A drive wheel turns between two supports. On the brake side it runs on this fixed piece, through which the brake's shaft passes. Stations are from its mounting face, positive into the wheel.

- Support: a 40 mm hole, at least 8.8 mm deep beyond the face, and six M8 screws on a 66 mm circle, reaching about 10 mm past the face.
- Wheel bearing: 90 × 125 × 18 mm, from 8 to 26; its inner ring stands still and slides on.
- Wheel seal: its lip runs on 100 mm diameter, 5 mm from the face.
- Shaft bearing: 15 × 32 × 9 mm, from −4 to 5, fixed both ways.
- Shaft seal: 19 × 32 × 7 mm, from 17 to 24.
- The gear's pin heads turn 27 mm from the face.
- Load: 7.1 kN at the wheel bearing's middle.
- Grease inside, dust and water outside; 600 a year.

Four seats must share one axis, so this is a turned piece, ground on all of them. The load is light for its size: 7.1 kN × 17 mm = 121 Nm at the mounting face. C45 is enough, and it hardens by induction where the wheel's seal runs.

Outside, the wheel bearing's seat is 89.97 mm, so that the standing ring slides on. It ends at the shoulder of the 100 mm land, whose edge tapers by 0.5 mm to let the seal pass.

Inside, 32 mm seats at both ends take the shaft's seal and bearing, with a 28 mm bore between them as shoulder. A circlip groove closes the bearing in. That seat runs on into the 39.96 mm spigot, which so centres piece and shaft together in the support and keeps 4 mm of wall, or 3.1 mm at the groove. The M8 threads are 13 mm deep and blind, so no grease leaks along them.

CAD program (CadQuery, mm):

```python
"""Stub axle. z runs from the wheel's middle toward the brake; the mounting face is at z = 55, so the brief's stations are 55 - z."""

from math import hypot, radians, tan
import cadquery as cq

PITCH = {3: 0.5, 4: 0.7, 5: 0.8, 6: 1, 8: 1.25, 10: 1.5}
TAP_DRILL = {3: 2.5, 4: 3.3, 5: 4.2, 6: 5, 8: 6.8, 10: 8.5}
DRILL_POINT = 140
PILOT_PLAY = 0.02  # off the radius of a spigot
WHEEL_FIT = 0.03  # off the diameter of the wheel bearing's seat: the standing inner ring slides (g7)
EDGE = 0.5  # lead-in chamfer
LAND_LEAD_L, LAND_LEAD_DROP = 1, 0.5  # a wheel seal's land enters from the air side, and runs on 2 past the lip
WHEEL_BEARING = (90, 125, 18)
LIP_SEAL = (100, 125, 7)  # narrow series
SEAT_R = (WHEEL_BEARING[0] - WHEEL_FIT) / 2
SEAL_R = LIP_SEAL[0] / 2
LIP_W = 2
HUB_FLOOR = 27
FAR_BEARING = HUB_FLOOR + LIP_W
FAR_SHOULDER = FAR_BEARING + WHEEL_BEARING[2]
REAR_BEARING, REAR_BEARING_AT = (15, 32, 9), 50
REAR_BEARING_END, REAR_SEAT_R = REAR_BEARING_AT + REAR_BEARING[2], REAR_BEARING[1] / 2
REAR_SEAL = (19, 32, 7)
REAR_SEAL_AT = 31
REAR_SEAL_END = REAR_SEAL_AT + REAR_SEAL[2]
STUB_END, STUB_TIP, STUB_SPIGOT_R, STUB_BORE_R, STUB_BOLT_R, STUB_BOLTS, STUB_TAP = 55, 63, 20, 14, 33, 6, 13
FAR_LAND = [(SEAL_R - LAND_LEAD_DROP, FAR_SHOULDER), (SEAL_R, FAR_SHOULDER + LAND_LEAD_L), (SEAL_R, STUB_END, EDGE)]
STUB_AXLE = [(REAR_SEAL[1] / 2, FAR_BEARING, 1), (SEAT_R, FAR_BEARING, EDGE), (SEAT_R, FAR_SHOULDER), *FAR_LAND, (STUB_SPIGOT_R - PILOT_PLAY, STUB_END),
             (STUB_SPIGOT_R - PILOT_PLAY, STUB_TIP, EDGE), (REAR_SEAT_R, STUB_TIP, EDGE), (REAR_SEAT_R, REAR_BEARING_AT), (STUB_BORE_R, REAR_BEARING_AT),
             (STUB_BORE_R, REAR_SEAL_END), (REAR_SEAL[1] / 2, REAR_SEAL_END)]
BORE_CLIP_D = 33.7
BORE_GROOVE_W = 1.3


def chamfered(corners):
    """The points of an outline whose corners are (r, z) or (r, z, chamfer)."""
    points = []
    for before, (r, z, *size), after in zip([corners[-1], *corners], corners, [*corners[1:], corners[0]]):
        for near in (before, after) if size else ():
            share = size[0] / hypot(near[0] - r, near[1] - z)
            points.append((r + share * (near[0] - r), z + share * (near[1] - z)))
        if not size:
            points.append((r, z))
    return points


def turned(corners):
    """A turned piece, from half its section."""
    return cq.Workplane("XZ").polyline(chamfered(corners)).close().revolve(360, (0, 0), (0, 1))


def blind_hole(d, depth, drill_d, drill_depth):
    """The tool for a tapped or reamed hole, with its drilled run-out, down from the origin."""
    point = drill_d / 2 / tan(radians(DRILL_POINT / 2))
    return turned([(0, 0), (0, -drill_depth - point), (drill_d / 2, -drill_depth), (drill_d / 2, -depth), (d / 2, -depth), (d / 2, 0)])


def tap_drill_depth(d, depth):
    return depth + round(3 * PITCH[d])


def tapped(d, depth):
    return blind_hole(d, depth, TAP_DRILL[d], tap_drill_depth(d, depth))


groove = cq.Workplane("XY", origin=(0, 0, REAR_BEARING_END)).circle(BORE_CLIP_D / 2).extrude(BORE_GROOVE_W)

bolt_hole = tapped(8, STUB_TAP).val()
bolt_holes = (
    cq.Workplane("XY", origin=(0, 0, STUB_END))
    .polarArray(STUB_BOLT_R, 0, 360, STUB_BOLTS)
    .eachpoint(lambda loc: bolt_hole.moved(loc))
)

result = turned(STUB_AXLE).cut(groove).cut(bolt_holes)
```
